House a 17.5 kg lithium cell stack in a box that one person slides into a cradle; 120 a year. Datum: the middle of the pack, y toward the lid, z up.

The cradle is 177 mm wide and 345 mm high inside, with a stop at y = -150. A separate lid takes over at y = 126; its inner tabs have M4 threads facing the side walls at y = 118, z = ±130.

Inside: cells 150 x 240 x 250 mm (x, y, z), centred at y = 7, z = -35, in 10 mm foam. A charge gauge sits behind the front at z = 105: a board with screws 102 mm apart and a window 83.4 x 21.4 mm. In the top: a socket of 56 x 30 mm at y = 101, with screws 68 mm apart, and a 12 mm lock bush at y = 55. A 14 mm rod under the bush, at z = 128, hands the lock's force to the side walls.

It must be flame-retardant, rainproof and easy to grip from the front.

Flame-retardant PC-ABS V0 insulates and takes knocks. At 120 a year a mould pays back slowly, but it gives a thin tight shell with its ribs, posts and window seat in one piece.

Walls are 2.5 mm. Moulding needs 0.5° of draft, which over 276 mm makes the front 2.4 mm smaller on each side; the box would rattle. Narrow runners along all four sides make that up to the full 176 x 344 mm. They ramp down at the front, which leads the pack into the cradle.

The front has a field 88 x 26 mm and 24 mm deep for four fingers. The wall follows it inward, so it stays even and closed. The gauge's window sits in a step, with two posts behind it for the board. Ribs on the front wall carry the foam and keep the cells down. The two that carry the foam start at y = -147.5. From y = -145, the wall's inside behind the fields, they would miss the wall by 2.5 mm from z = -7.5 to 21.5, where the front has no field, and no core could be drawn out of the slot under them.

At the mouth the wall is halved for the lid's lap. The rod passes 14.3 mm holes in both side walls. Shallow seams and fields mark the outside.

The model, in FreeCAD:

```python
"""Pack case."""

import math

import FreeCAD as App
import Part
from FreeCAD import Vector

CLEAR = {3: 3.4, 4: 4.5, 5: 5.5, 6: 6.6, 8: 9}  # clearance holes
BOND = 0.1
PACK_W, PACK_L, PACK_H, PACK_R, PACK_WALL, PACK_LID_L = 176, 300, 344, 18, 2.5, 24
ROOT_FILLET = 1.25  # at the floor of the grip and the foot of the ribs that keep the cells down
PACK_DRAFT, FIELD_DEPTH, PACK_EDGE_R, RUNNER_H, RUNNER_W, RUNNER_IN, RUNNER_RAMP = 0.5, 2.5, 14, 0.5, 3, 23, 24  # runners make up for the draft, and lead the pack in
BAR_Y = 55
GAUGE_Z = 105
GAUGE_WINDOW = (84, 22)
GAUGE_PITCH = 102
GAUGE_POST = 9
WINDOW_T = 2
GRIP, SEAM_X, SEAM = (-29, 88, 26, 8, 24), 70, (1, 0.5)  # the deep field in the front takes four fingers; seam: width and depth
PACK_FIELDS = ((87, PACK_W - 40, 126, 8, FIELD_DEPTH), (-80, PACK_W - 40, 140, 8, FIELD_DEPTH), (-94, 104, 90, 8, 2 * FIELD_DEPTH), GRIP,
               (GAUGE_Z, *GAUGE_WINDOW, 3, FIELD_DEPTH + WINDOW_T))  # sunk in the front: level, width, height, corner, depth
SIDE_SEAM_Y, LOZENGE = 30, [(18, -93), (42, -104), (112, -104), (130, -93), (112, -82), (42, -82)]  # left standing in the field of each side: along the height and the length
TOP_FIELD, DIMPLES, DIMPLE_D = (116, 140, 8, (0, -40)), [(x, -122) for x in (-50, 50)], 9
PACK_SCREW_Y = 118
PACK_SCREW_Z = 130
CELL_STOP_X = 66
CELL_STOP_L = 16
LAP = (1.2, 3)
CELLS = (150, 240, 250)
CELLS_Z = -35
CELLS_Y = 7
CELL_PAD = (136, 200)
FOAM_T = 10
LOCK_BUSH_D = 12
LOCK_ROD_D = 14
LOCK_ROD_Z = 128
SOCKET_Y = 101
SOCKET = (56, 30)
SOCKET_PITCH = 68
X, Y, Z = Vector(1, 0, 0), Vector(0, 1, 0), Vector(0, 0, 1)


def pos(x=0, y=0, z=0):
    return App.Placement(Vector(x, y, z), App.Rotation())


def facing(point, way=Z):
    """The place of a hole's mouth or a screw's head: its z points out of the work."""
    return App.Placement(Vector(*point), App.Rotation(Z, way))


def upright(y):
    """A frame across the pack at y: its x along x, its y up, its z toward the front."""
    return App.Placement(Vector(0, y, 0), App.Rotation(X, 90))


def pair(pitch):
    return [-pitch / 2, pitch / 2]


def outline(corners, z=0):
    """A wire through corners (x, y), rounded where a radius follows."""
    points = [Vector(c[0], c[1], z) for c in corners]
    count = len(points)
    bends = []
    for i, (x, y, *radius) in enumerate(corners):
        p = points[i]
        if radius and radius[0]:
            r = radius[0]
            back = (points[i - 1] - p).normalize()
            ahead = (points[(i + 1) % count] - p).normalize()
            half = back.getAngle(ahead) / 2
            reach = r / math.tan(half)
            middle = p + (back + ahead).normalize() * (r / math.sin(half) - r)
            bends.append([p + back * reach, middle, p + ahead * reach])
        else:
            bends.append([p])
    edges = []
    for i, bend in enumerate(bends):
        if len(bend) == 3:
            edges.append(Part.Arc(*bend).toShape())
        edges.append(Part.LineSegment(bend[-1], bends[(i + 1) % count][0]).toShape())
    return Part.Wire(edges)


def drill(part, places, d, depth):
    """The part with holes in it."""
    holes = []
    for place in places:
        hole = Part.makeCylinder(d / 2, depth, Vector(0, 0, -depth))
        hole.Placement = place
        holes.append(hole)
    return part.cut(holes)


def rounded(width, height, corner, at=(0, 0), z=0):
    return outline([(at[0] + x * width / 2, at[1] + y * height / 2, corner) for x, y in ((-1, -1), (1, -1), (1, 1), (-1, 1))], z)


def slab(wire, reach, place):
    """The outline made solid, by reach to each side of its plane."""
    solid = Part.Face(wire).extrude(Vector(0, 0, 2 * reach))
    solid.Placement = place * pos(0, 0, -reach)
    return solid


def drafted(place, width, height, corner, amount, draft=0, radius=0):
    """A rounded block that narrows along z of its place; the radius rounds the edges of its far end."""
    if draft:
        inset = abs(amount) * math.tan(math.radians(draft))
        end = rounded(width - 2 * inset, height - 2 * inset, corner - inset if corner else 0, z=amount)
        solid = Part.makeLoft([rounded(width, height, corner), end], True, True)
    else:
        solid = Part.Face(rounded(width, height, corner)).extrude(Vector(0, 0, amount))
    if radius:
        solid = solid.makeFillet(radius, [e for e in solid.Edges if abs(e.CenterOfMass.z - amount) < 0.01])
    solid.Placement = place
    return solid


PACK_SPLIT = PACK_L / 2 - PACK_LID_L
PACK_FRONT = FIELD_DEPTH + PACK_WALL - PACK_L / 2  # inside of the front wall
PACK_FACE = upright(-PACK_L / 2)
PACK_MOUTH = upright(PACK_SPLIT)
CELL_FRONT = CELLS_Y - CELLS[1] / 2
CELL_TOP = CELLS_Z + CELLS[2] / 2


def pack_section(inset):
    """Width, height and corner of the section at the mouth."""
    return PACK_W - 2 * inset, PACK_H - 2 * inset, PACK_R - inset


def pack_wall(side, y):
    """A frame on a drafted wall of the case: z out of it, y toward the lid."""
    half = (PACK_H if side.z else PACK_W) / 2 - RUNNER_H
    wall = App.Placement(side * half + Y * PACK_SPLIT, App.Rotation(Y.cross(side), Y, side, "ZXY"))
    return wall * App.Placement(Vector(0, 0, 0), App.Rotation(X, PACK_DRAFT)) * pos(0, y - PACK_SPLIT)


PACK_SCREWS = [pack_wall(side, PACK_SCREW_Y) * pos(x) for side in (X, -X) for x in pair(2 * PACK_SCREW_Z)]
SOCKET_AT = pack_wall(Z, SOCKET_Y)


def pack_tub(inset, front, radius):
    return drafted(PACK_MOUTH, *pack_section(RUNNER_H + inset), PACK_SPLIT - front, PACK_DRAFT, radius)


def pack_field(z, width, height, corner, depth, wall=0):
    deep = depth == GRIP[-1]
    return drafted(PACK_FACE * pos(0, z), width + 2 * wall, height + 2 * wall, corner + wall, -depth - wall,
                   2 * PACK_DRAFT if deep else 0, ROOT_FILLET + wall if deep else 0)


def cell_stops(part, floor, height, reach):
    """The part with two ribs that keep the cells down; they stand on a wall at y = floor, with a round at the foot."""
    ribs = [drafted(upright(floor) * pos(x, CELL_TOP + 0.3 + height / 2), 2.2, height, 0, floor - reach, PACK_DRAFT)
            for x in pair(2 * CELL_STOP_X)]
    part = part.fuse(ribs).removeSplitter()
    feet = []
    for edge in part.Edges:
        c = edge.CenterOfMass
        if abs(c.y - floor) < 0.01 and abs(abs(c.x) - CELL_STOP_X) < 2 and CELL_TOP < c.z < CELL_TOP + height + 1:
            feet.append(edge)
    return part.makeFillet(ROOT_FILLET, feet)


def pack_room():
    """The wall follows the fields of the front, and is halved at the mouth for the lid's lap."""
    room = pack_tub(PACK_WALL, PACK_WALL - PACK_L / 2, PACK_EDGE_R - PACK_WALL)
    room = room.fuse(drafted(PACK_MOUTH, *pack_section(RUNNER_H + LAP[0]), LAP[1] + 0.2, PACK_DRAFT)).removeSplitter()
    return room.cut([pack_field(*field, PACK_WALL) for field in PACK_FIELDS]).removeSplitter()


def runner(half):
    """The outline of two opposite runners, across and along the pack; the ramps end under the drafted wall."""
    side = [(half, PACK_SPLIT), (half, RUNNER_RAMP - PACK_SPLIT), (half - 4, -PACK_SPLIT - 8)]
    return outline(side[::-1] + [(-x, y) for x, y in side])


inside = upright(PACK_WALL - PACK_L / 2)  # of the front wall between its fields, so that no slot is left under the pad's ribs
case = pack_tub(0, -PACK_L / 2, PACK_EDGE_R)
added = [slab(runner(PACK_W / 2), RUNNER_W / 2, pos(0, 0, z)) for z in pair(PACK_H - 2 * RUNNER_IN)]
added += [slab(runner(PACK_H / 2), RUNNER_W / 2, facing((x, 0, 0), X)) for x in pair(PACK_W - 2 * RUNNER_IN)]
added.append(Part.makeCylinder(15, PACK_WALL, Vector(0, BAR_Y, PACK_H / 2 - PACK_WALL)))  # land for the lock
case = case.fuse(added).removeSplitter()
case = case.cut(pack_room()).removeSplitter()
case = cell_stops(case, PACK_FRONT, 40, CELL_FRONT + CELL_STOP_L)

# carry the front pad
added = [drafted(inside * pos(x, CELLS_Z), 1.8, CELL_PAD[1] - 20, 0, PACK_WALL - PACK_L / 2 - CELL_FRONT + FOAM_T, PACK_DRAFT)
         for x in pair(2 * CELL_STOP_X - 10)]
added += [Part.makeCone(3.2, 3, GAUGE_POST, Vector(x, PACK_FRONT, GAUGE_Z), Y) for x in pair(GAUGE_PITCH)]
case = case.fuse(added).removeSplitter()

for field in (*PACK_FIELDS, (GAUGE_Z, GAUGE_WINDOW[0] - 6, GAUGE_WINDOW[1] - 6, 2, 10)):
    case = case.cut(pack_field(*field))
case = case.removeSplitter()
for x in pair(2 * SEAM_X):  # seams beside the front
    case = case.cut(Part.makeBox(SEAM[0], 2 * SEAM[1], PACK_H, Vector(x - SEAM[0] / 2, -PACK_L / 2 - SEAM[1], -PACK_H / 2)))

for side in (X, -X):
    wall = pack_wall(side, -4)
    standing = [slab(outline([(e * x, y, 3) for x, y in LOZENGE[::e]]), 2 * SEAM[1], wall) for e in (-1, 1)]
    standing.append(slab(rounded(PACK_H, 2 * SEAM[0], 0, (0, SIDE_SEAM_Y)), 2 * SEAM[1], wall))
    case = case.cut(slab(rounded(PACK_H - 60, PACK_L - 80, 10), SEAM[1], wall).cut(standing))

top = pack_wall(Z, 0)
case = case.cut(slab(rounded(*TOP_FIELD), SEAM[1], top))
case = drill(case, [top * pos(x, y, SEAM[1]) for x, y in DIMPLES], DIMPLE_D, 2 * SEAM[1])
case = case.cut(slab(rounded(SOCKET[0] + 0.6, SOCKET[1] + 0.6, 3), 2 * PACK_WALL, SOCKET_AT))
case = drill(case, [SOCKET_AT * pos(x, 0, 1) for x in pair(SOCKET_PITCH)], CLEAR[3], 2 * PACK_WALL)
case = drill(case, [s * pos(0, 0, 1) for s in PACK_SCREWS], CLEAR[4], 2 * PACK_WALL)
case = drill(case, [facing((0, BAR_Y, PACK_H / 2))], LOCK_BUSH_D + 3 * BOND, 2 * PACK_WALL)
case = drill(case, [facing((PACK_W / 2, BAR_Y, LOCK_ROD_Z), X)], LOCK_ROD_D + 3 * BOND, PACK_W)
case = drill(case, [facing((x, PACK_FRONT + GAUGE_POST, GAUGE_Z), Y) for x in pair(GAUGE_PITCH)], 2.4, GAUGE_POST)

result = case.removeSplitter()
Part.show(result)
```
